Please design the upright for a welded robot pedestal. Four of them stand on a 400 mm square pitch, so we need 1,200 a year. Each fills the 350.5 mm between a floor plate and the top plate and is welded all round to both. Two 100 mm square ties meet it on adjacent sides, centred on its axis, 180 mm above its lower end. The top plate's flat underside ends 100 mm from the leg's axis at the nearest edge, and the weld needs about 10 mm of that.

In a hard stop a leg carries up to 31 kN along its axis and about 7 kN sideways at the top. The robot above has to repeat within 0.05 mm, so stiffness matters more than strength. Indoors, with coolant mist; it is painted after welding.

Stiffness and a cheap weldment both point to square hollow section in S235, sawn to 350.5 mm. I take 180 x 180 x 6. Its half width of 90 leaves 10 mm of top plate for the weld, and its flat sides take the ties without any notching.

As a plain cantilever with 7 kN at the top it bends by 7,000 × 350³ / (3 × 210,000 × 20.4 million) = 0.023 mm. So short a leg also gives in shear: its two side walls have 2,000 mm², which adds 7,000 × 350 / (81,000 × 2,000) = 0.015 mm. Together that is about 0.04 mm in a hard stop, and the ties reduce that. Out at the robot's tool the sway is larger, but it springs back, and at a taught point the legs carry the same load each time, so it doesn't use up the 0.05 mm. The bending stress is only about 11 MPa, and the axial load adds 8.

Both ends get closed by welding, so hot air has to escape. One 6 mm vent goes through one wall, 40 mm from the upper end. That is 80 mm above the ties, so it stays clear whichever way the leg is turned. Apart from the saw cuts, it is the only machining.

The part in CadQuery (millimetres):

```python
"""Leg."""

import cadquery as cq

PEDESTAL_H = 400

TOP_T = 29.5
FOOT_T = 20
LEG = 180
LEG_WALL = 6
LEG_H = PEDESTAL_H - TOP_T - FOOT_T


def vent(size, wall, length):
    """Lets the air out of a closed section while it is welded.."""
    return cq.Workplane("YZ", origin=(size / 2, 0, length - 40)).circle(6 / 2).extrude(-wall)


def box_section(size, wall, length):
    bore = (
        cq.Workplane("XY")
        .rect(size - 2 * wall, size - 2 * wall)
        .extrude(length)
        .edges("|Z")
        .fillet(wall)
    )
    return (
        cq.Workplane("XY")
        .rect(size, size)
        .extrude(length)
        .edges("|Z")
        .fillet(2 * wall)
        .cut(bore)
        .cut(vent(size, wall, length))
    )


result = box_section(LEG, LEG_WALL, LEG_H)
```
